The wheels of a 150 g combat robot have foam tyres that need a light core.

- Tyre: bore 20 mm, 13 mm wide, glued on. It can be punched for a tool.
- Motor shaft: 3 mm in diameter with a flat that leaves 2.5 mm. It reaches 7.9 mm into the wheel, measured from the wheel's inner face, which is the datum.
- The chassis wall is 1.1 mm inside that face.
- Torque is 0.015 N m in use and 0.06 N m at stall, in both directions.
- Each wheel carries up to 1.5 N, plus knocks from the side.
- The wheel must come off for repair and must not work loose in a fight.
- Two a year.

Torque and removal settle the middle of this hub. A D-shaped bore, 0.1 mm clear all round, takes the torque on the shaft's flat. An M2 set screw presses on that flat and keeps the wheel from sliding off.

Thread cut in plastic would soon strip, so the screw runs in a steel nut. The nut slips into a slot from the outer face and bears outward on one thick spoke, 6.4 mm wide. The screw sits 3.8 mm from the inner face and is reached through a hole punched in the tyre.

The rest is kept thin: a 1 mm rim over the tyre's full width, a 0.8 mm web on the inner side and 1 mm spokes. The boss is 7.4 mm long and uses nearly all of the shaft. PLA is stiff enough. Printed on its web, the hub needs no support in the bore or the slot.

The part in CadQuery (millimetres):

```python
"""Hub."""

import math

import cadquery as cq

PLAY = 0.2
LEAD_IN = 0.3
M2_RUN = 2.3
SHAFT_PLAY = 0.2
M2_NUT = 4
PLAIN_NUT_H = 1.6  # ISO 4032 M2
TYRE_W = 13
HUB_D, HUB_RIM, HUB_WEB, HUB_BOSS_D, HUB_BOSS_H, HUB_SPOKES, SPOKE_H, SPOKE_W = 20, 1, 0.8, 6.5, 7.4, 3, 5.4, 6.4
SET_SCREW_Z = 3.8
HUB_NUT_SEAT = 4.8
SHAFT_D = 3
SHAFT_FLAT = 2.5


def d_section(grow):
    """The N20's shaft: 3 mm with a flat."""
    radius = SHAFT_D / 2 + grow
    flat = SHAFT_FLAT - SHAFT_D / 2 + grow
    x = math.sqrt(radius**2 - flat**2)
    return cq.Workplane("XY").moveTo(-x, flat).threePointArc((0, -radius), (x, flat)).close()


def lead_in(diameter):
    """A cone that breaks the mouth of a hole at z = 0."""
    return cq.Workplane(obj=cq.Solid.makeCone(diameter / 2 + LEAD_IN, diameter / 2, LEAD_IN))


hub = (
    cq.Workplane("XY")
    .circle(HUB_D / 2)
    .extrude(TYRE_W)
    .edges("%CIRCLE")
    .chamfer(LEAD_IN)
    .cut(cq.Workplane("XY", origin=(0, 0, HUB_WEB)).circle(HUB_D / 2 - HUB_RIM).extrude(TYRE_W))
    .union(cq.Workplane("XY").circle(HUB_BOSS_D / 2).extrude(HUB_BOSS_H))
)
spokes = (
    cq.Workplane("XY")
    .polarArray(HUB_D / 4, 90, 360, HUB_SPOKES)
    .rect(HUB_D / 2 - HUB_RIM, HUB_RIM)
    .extrude(SPOKE_H)
)
hub = hub.union(spokes)

# One spoke is thick, for the set screw over the shaft's flat
hub = hub.union(
    cq.Workplane("XY").box(
        SPOKE_W, HUB_D / 2 - HUB_RIM + LEAD_IN, SET_SCREW_Z + SPOKE_W / 2, centered=(True, False, False)
    )
)
hub = hub.cut(d_section(SHAFT_PLAY / 2).extrude(TYRE_W))
hub = hub.cut(lead_in(SHAFT_D + SHAFT_PLAY))
hub = hub.cut(cq.Workplane("XZ", origin=(0, HUB_D / 2, SET_SCREW_Z)).circle(M2_RUN / 2).extrude(HUB_D / 2))

# Slot for the screw's nut, open to the outer face
half = (M2_NUT + PLAY) / 2
nut_slot = (
    cq.Workplane("XZ", origin=(0, HUB_NUT_SEAT, SET_SCREW_Z))
    .polyline(
        [
            (-half, TYRE_W),
            (-half, -half / math.sqrt(3)),
            (0, -2 * half / math.sqrt(3)),
            (half, -half / math.sqrt(3)),
            (half, TYRE_W),
        ]
    )
    .close()
    .extrude(PLAIN_NUT_H + PLAY)
)

result = hub.cut(nut_slot)
```
